A scrubbing roller, 330 mm long, must be wetted evenly along its length. This part spreads the water.
- It lies on top of the roller's hood, which is 332 mm long. Measure from the hood's middle.
- The hood has 16 holes of 5 mm in a row, 20 mm apart, from −150 to +150 mm.
- Two clips for an 8 mm round hold it at ±100 mm, with its axis 7 mm above the hood.
- Supply at the right end: a push-fit elbow for 8 mm tube that grips 10 mm of it.
- Left end: a push-in plug for a 6 mm bore.
- Flow: 250 mL/min of water with detergent.
- The head shakes, and the row is cleaned with a brush.
- 2,000 a year.

Elbow, clips and plug all suit a plain 8 x 1 mm tube, so that is what it is: 304 stainless, sawn to 326 mm. Detergent doesn't attack it, and a brush doesn't wear the jets.

Even wetting depends on the jets being much smaller than the bore. Sixteen jets of 0.6 mm have 4.5 mm² together, against 28 mm² in the bore, so the pressure hardly drops from the first to the last. At 250 mL/min the water leaves at 0.9 m/s, straight down through the hood's 5 mm holes. These are wide enough to forgive a bar that sits a little off.

The ends lie at ±163 mm. The elbow grips up to 153 mm, which leaves 3 mm to the last jet at 150.

The jets are drilled in a jig, through one wall only, at the 20 mm pitch. Passivating follows.

The model, in CadQuery:

```python
"""Spray bar."""

import cadquery as cq

SPRAY_D = 8
SPRAY_WALL = 1
SPRAY_HALF = 163
JET_D = 0.6
JET_PITCH = 20
JET_COUNT = 16
JETS = [((k - (JET_COUNT - 1) / 2) * JET_PITCH) for k in range(JET_COUNT)]

bar = (
    cq.Workplane("XZ")
    .circle(SPRAY_D / 2)
    .circle(SPRAY_D / 2 - SPRAY_WALL)
    .extrude(SPRAY_HALF, both=True)
)
jets = (
    cq.Workplane("XY")
    .pushPoints([(0, y) for y in JETS])
    .circle(JET_D / 2)
    .extrude(-SPRAY_D)
)

result = bar.cut(jets)
```
